This shelf carries the robot's power units, about 1 kg, beside the right drive. Coordinates are x forward and y left from the robot's centre, in mm.

- It rests on the top edge of a 12 mm steel web, centred at y -166, with M5 threads at x -325, -240 and -160. That edge ends at x -131. Count on no other support.
- M4 screws hold the units by 3 mm ears: x -232 and -128 at y -298, -246 and -198; x -312 and -252 at y -262; x -298 and -244 at y -308; x -327 and -257 at y -198. Two cable-tray posts stand at x -106, y -224 and -256; they carry half of a steel tray and its cables, about 0.3 kg.
- A moving arm comes within about 2 mm of the underside's level, which is the web's top edge.
- Room: y -346 outside, x -350 behind; the wheel reaches x -89. A lamp and its lead fill the rear corner beyond a line from (-305, -330) to (-345, -288).

The converter sheds about 10 W. 200 a year.

The arm below rules out ribs, nuts and long screws, so the shelf is a flat plate with threads in it. I use 5 mm aluminium 5052: it spreads the converter's heat, and 5 mm gives an M4 thread enough grip. An M4 x 8 screw through a 3 mm ear then ends flush with the underside.

The plate is laser-cut, 250 mm along the web and 170 mm wide. It ends at x -95, 6 mm behind the wheel. Its rear outer corner is cut off by 45 mm for the lamp and its lead. All 14 M4 holes are drilled and tapped in one jig.

It overhangs the web by 158 mm. Units, plate and the tray's end, 1.9 kg at about 80 mm, bend it by 1.5 N m, only about 1.7 MPa over the 214 mm that lie on the web. Three M5 screws in 5.5 mm holes hold it to the web.

CAD program (CadQuery, mm):

```python
"""Power shelf."""

import cadquery as cq

WEB_T, WEB_Y = 12, 166
CLEAR = {3: 3.4, 4: 4.5, 5: 5.5, 6: 6.6, 8: 9, 10: 11}  # ISO 273 medium
SHEET_T = 5
PANEL_Y = 274
SHELF_X, SHELF_L, SHELF_W, SHELF_CUT, SHELF_SCREWS_X = -345, 250, 170, 45, (-325, -240, -160)
EAR = 7
SUPPLY = {  # size and place of each unit on the right shelf
    "converter": ((90, 50, 26), (-180, -298)),
    "relay": ((90, 40, 44), (-180, -246)),
    "branches": ((90, 26, 28), (-180, -198)),
    "contactor": ((46, 44, 34), (-282, -262)),
    "pre-charge": ((40, 24, 20), (-271, -308)),
    "fuse": ((56, 26, 26), (-292, -198)),
}
TRAY_W = 68
TRAY_POST_X = -106
TRAY_POST_PITCH = 32
SIDES = (1, -1)
WEB_IN = WEB_Y - WEB_T / 2
TRAY_Y = PANEL_Y - TRAY_W / 2
TRAY_POSTS = {side: [(TRAY_POST_X, side * TRAY_Y + s * TRAY_POST_PITCH / 2) for s in SIDES] for side in SIDES}


def ears(size, at=(0, 0)):
    return [(at[0] + s * (size[0] / 2 + EAR), at[1]) for s in SIDES]


SUPPLY_SCREWS = [p for size, at in SUPPLY.values() for p in ears(size, at)]

POWER_TAPS = {4: SUPPLY_SCREWS + TRAY_POSTS[-1]}
side = -1
taps = POWER_TAPS

edge, out = side * WEB_IN, side * (WEB_IN + SHELF_W)
outline = [
    (SHELF_X, edge),
    (SHELF_X + SHELF_L, edge),
    (SHELF_X + SHELF_L, out),
    (SHELF_X + SHELF_CUT, out),
    (SHELF_X, out - side * SHELF_CUT),
]

result = (
    cq.Workplane("XY")
    .polyline(outline)
    .close()
    .extrude(SHEET_T)
    .edges("|Z and (not >Y)")
    .fillet(8)
    .edges("|Z and >Y")
    .fillet(3)
    .faces(">Z")
    .workplane(origin=(0, 0, 0))
    .pushPoints([(x, side * WEB_Y) for x in SHELF_SCREWS_X])
    .hole(CLEAR[5])
)
for d, places in taps.items():
    result = result.faces(">Z").workplane(origin=(0, 0, 0)).pushPoints(places).hole(d)
```
